- Carries a powered knee's 24 N m to the shell round the right calf.
- Datum: knee axis on the side toward the leg, z outward, x forward, y up.
- Pulley: foot 40 across at z = 4.6, six M3 threads at radius 10, first on y, 4 mm dowels at (-5.75, -10) and (5.75, 10), reaching down to z = 1.5.
- Bearing inner ring: 40 × 45.3, from z = 6.1.
- Thigh plate: face z = 5.3 to radius 32.5, z = 7 to radius 40. Its stop groove: radius 29.5, 4.4 wide and 3.8 at its two ends, floor z = 8.5, stops the lug's middle 60° either side of y; lug at (-20.9, 20.9).
- Felt ring: 47 × 54 × 2, between link and plate.
- Calf shell: 4 mm sheet, M3 at (20, -39), (-11, -41), (-11, -66), (7, -52). Load 240 N backward, 100 below the axis and at z = -56.
- Strap clasp: 1.2 thick, steel, held under a hook plate at (38, -38), two M2 8.4 apart. Its two magnets: 5 × 2, at (32.3, -33) and (32.3, -43).
- Sweat, rain. 1,500 yearly.

This is a 5 mm disc of 66 mm diameter with a tongue for the shell, milled from 7075 plate in two set-ups and anodised.

- Under the shell the tongue is thinned to 2.7 mm. With the 4 mm sheet on it the stack reaches 6.7, which passes under the thigh plate's face at 7.
- The load at z = -56 also twists the tongue, with 240 × 0.057 = 13.7 N m. Just below the disc only the 2.7 mm carry it, over a width of 60: 3 × 13,700 / (60 × 2.7²) = 94 MPa of shear, about a third of what 7075-T6 yields at.
- One dowel has a round hole, the other a slot that points at the first, so their spacing need not be exact. Each bears 24 / 0.023 = 1,040 N over 3 mm of depth, or 87 MPa.
- A collar rises to z = 6.1 and clamps the bearing's inner ring against the pulley.
- The felt's groove has its floor at 3.6. That leaves 1.7 mm for 2 mm of felt, a squeeze of 0.3.
- The stop lug is 3.4 mm wide and ends at z = 8.3. It bears 24 / 0.0295 = 814 N.
- Two magnet pockets beside the hook's seat keep the clasp in place while the strap is slack.

The part in build123d (millimetres):

```python
"""Right calf link. It is drawn as the left one, with x toward the back, and mirrored at the end."""

import functools
from math import acos, copysign, cos, radians, sin, tan
from build123d import *

LINK_R, LINK_THICK, LINK_THIN, LINK_BEVEL = 33, 5, 2.7, 0.8
FLANGE_R, FLANGE_SEAT = 10, 4.5
DOWEL, DOWEL_R, DOWEL_Z = 4, 11.5, (1.5, 9.5)  # two dowels carry the knee's torque
FLANGE_WELL = (1.7, 3, 2.2)
KNEE_BORE = 40
KNEE_Z = (6.1, 11.1)
KNEE_SHOULDER = 21.5
STOP_R = 29.5
STOP_WIDTH = 3.4
STOP_ARC = 6
STOP_TOP = 8.3
FELT_R = (23.5, 27)
FELT_FLOOR = 3.6
PULLEY_POSE = -60
PIN_ROOM = 0.5
CALF_SCREWS = ((-20, -39), (11, -41), (11, -66), (-7, -52))  # tapped through the sheet, so that their black tips lie just under its outer face
CALF_BUCKLE = (-47.5, -38, 1.4)
HOOK_X, HOOK_SCREWS = -38, (4.2, -4.2)


def polar(radius, angle):
    """A point at that angle from +Y, toward +X."""
    return radius * sin(radians(angle)), radius * cos(radians(angle))


def outline(corners, z=0.0):
    """A face from corners (x, y) or (x, y, radius)."""
    spots, stops = [Vector(c[0], c[1], z) for c in corners], []
    for k, (corner, here) in enumerate(zip(corners, spots)):
        back, on = (spots[k - 1] - here).normalized(), (spots[(k + 1) % len(spots)] - here).normalized()
        half, radius = acos(max(-1, min(1, back.dot(on)))) / 2, corner[2] if len(corner) > 2 else 0
        stops.append([here + back * (radius / tan(half)), here + (back + on).normalized() * (radius / sin(half) - radius), here + on * (radius / tan(half))] if radius else [here])
    edges = []
    for this, following in zip(stops, stops[1:] + stops[:1]):
        edges += [Edge.make_three_point_arc(*this)] if len(this) == 3 else []
        edges += [Edge.make_line(this[-1], following[0])] if (this[-1] - following[0]).length > 1e-6 else []
    face = Face(Wire(edges))
    return face if face.normal_at().Z > 0 else -face


def oblong(x0, x1, y0, y1, radius=0):
    return [(x0, y0, radius), (x1, y0, radius), (x1, y1, radius), (x0, y1, radius)]


def post(x, y, diameter, z0, z1, draft=0.0):
    """A round boss or hole of that diameter at z0; with draft it narrows toward z1."""
    seat, height = Plane((x, y, z0), x_dir=(1, 0, 0), z_dir=(0, 0, copysign(1, z1 - z0))), abs(z1 - z0)
    return Solid.make_cone(diameter / 2, diameter / 2 - height * tan(radians(draft)), height, seat) if draft else Solid.make_cylinder(diameter / 2, height, seat)


def section(corners):
    """Half a section (radius, z) for a revolve about Z."""
    return Plane.XZ * outline(corners)


def countersink(x, y, size, face, depth):
    """Clearance hole for an ISO 10642 screw, from the face at that z, so deep (signed)."""
    way, head, hole = copysign(1, depth), 2.24 * size + 0.1, 1.1 * size
    return Solid.revolve(section([(0, face), (head / 2, face), (hole / 2, face + way * (head - hole) / 2), (hole / 2, face + depth), (0, face + depth)]), 360, Axis.Z).moved(Pos(x, y))


STOP_POSE = 45  # the stop lug, from the top toward the back
FLANGE_SCREWS = [polar(FLANGE_R, 60 * k) for k in range(6)]
DOWELS = [polar(DOWEL_R, a - PULLEY_POSE) for a in (90, 270)]
CLASP_THICK = 1.2
KNEE_PILOT, DOWEL_SLOT, DOWEL_FLOOR = KNEE_BORE + 0.2, (DOWEL + 0.6, DOWEL + 0.02), DOWEL_Z[0] - PIN_ROOM  # the pilot only leads the pulley in, and the dowels place it
LUG_TOP = LINK_THIN + CLASP_THICK + 0.4
LINK_TONGUE = [(-30, -5), (-31, -22, 4), (-43, -24, 3), (-43, -51, 3), (-27, -48, 10), (17.5, -80, 3), (17.5, -32.5, 2), (41, -32.5, 2), (32.5, -12, 25), (32.5, 0)]
LINK_STEP = [(-45, -17.8), (0, -17.8), (0, -32.5), (21, -32.5), (21, -90), (-45, -90)]
FELT_GROOVE, CLASP_MAGNET = (FELT_R[0] - 0.1, FELT_R[1] + 0.1), (5, 2)
CLASP_MAGNETS = [(HOOK_X + 5.7, CALF_BUCKLE[1] + y) for y in (5, -5)]  # they hold the clasp on its hook while the strap is slack


def dowel_slot():
    """The second dowel stands in a slot that points at the first, so that their distance is free."""
    with BuildSketch(Plane.XY.offset(FLANGE_SEAT), mode=Mode.PRIVATE) as slot:
        with Locations(DOWELS[1]):
            SlotOverall(*DOWEL_SLOT, rotation=PULLEY_POSE)
    return slot.sketch


@functools.cache
def make_left_calf_link():
    with BuildPart() as link:
        with BuildSketch():
            Circle(LINK_R)
            add(outline(LINK_TONGUE))
        extrude(amount=LINK_THICK)
        chamfer(link.edges().group_by(Axis.Z)[0], LINK_BEVEL)
        with BuildSketch(Plane.XY.offset(LINK_THIN)):  # the calf shell's bed
            add(outline(LINK_STEP))
            Circle(LINK_R, mode=Mode.SUBTRACT)
        extrude(amount=LINK_THICK, mode=Mode.SUBTRACT)
        revolve(section(oblong(*FELT_GROOVE, FELT_FLOOR, LINK_THICK)), Axis.Z, mode=Mode.SUBTRACT)
        add([post(x, y, CLASP_MAGNET[0] + 0.05, LINK_THIN, LINK_THIN - CLASP_MAGNET[1]) for x, y in CLASP_MAGNETS], mode=Mode.SUBTRACT)
        add([countersink(x, y, 3, 0, LINK_THIN) for x, y in CALF_SCREWS], mode=Mode.SUBTRACT)
        extrude(outline(oblong(HOOK_X - 3, HOOK_X + 3, CALF_BUCKLE[1] - 7.5, CALF_BUCKLE[1] + 7.5, 1.5), LINK_THIN), LUG_TOP - LINK_THIN)
        revolve(section([(0, LINK_THICK), (KNEE_SHOULDER, LINK_THICK), (KNEE_SHOULDER, KNEE_Z[0]), (0, KNEE_Z[0])]), Axis.Z)
        add(post(0, 0, KNEE_PILOT, FLANGE_SEAT, KNEE_Z[0]), mode=Mode.SUBTRACT)
        add(post(*DOWELS[0], DOWEL, FLANGE_SEAT, DOWEL_FLOOR), mode=Mode.SUBTRACT)
        extrude(dowel_slot(), FLANGE_SEAT - DOWEL_FLOOR, dir=(0, 0, -1), mode=Mode.SUBTRACT)
        with BuildSketch(Plane.XY.offset(LINK_THICK)):  # the stop lug
            SlotArc(Edge.make_three_point_arc(*(polar(STOP_R, STOP_POSE + a * STOP_ARC) for a in (-1, 0, 1))), STOP_WIDTH)
        extrude(amount=STOP_TOP - LINK_THICK)
        for spot in FLANGE_SCREWS:
            with Locations(Pos(*spot) * Rot(180, 0, 0)):
                CounterBoreHole(*FLANGE_WELL, 6)
        with Locations(Plane.XY.offset(LINK_THICK)):
            with Locations(*((HOOK_X, CALF_BUCKLE[1] + y) for y in HOOK_SCREWS)):
                Hole(1)
    return link.part


piece = make_left_calf_link()

with BuildPart() as part:
    add(piece)
    mirror(about=Plane.YZ, mode=Mode.REPLACE)

result = part.part
```
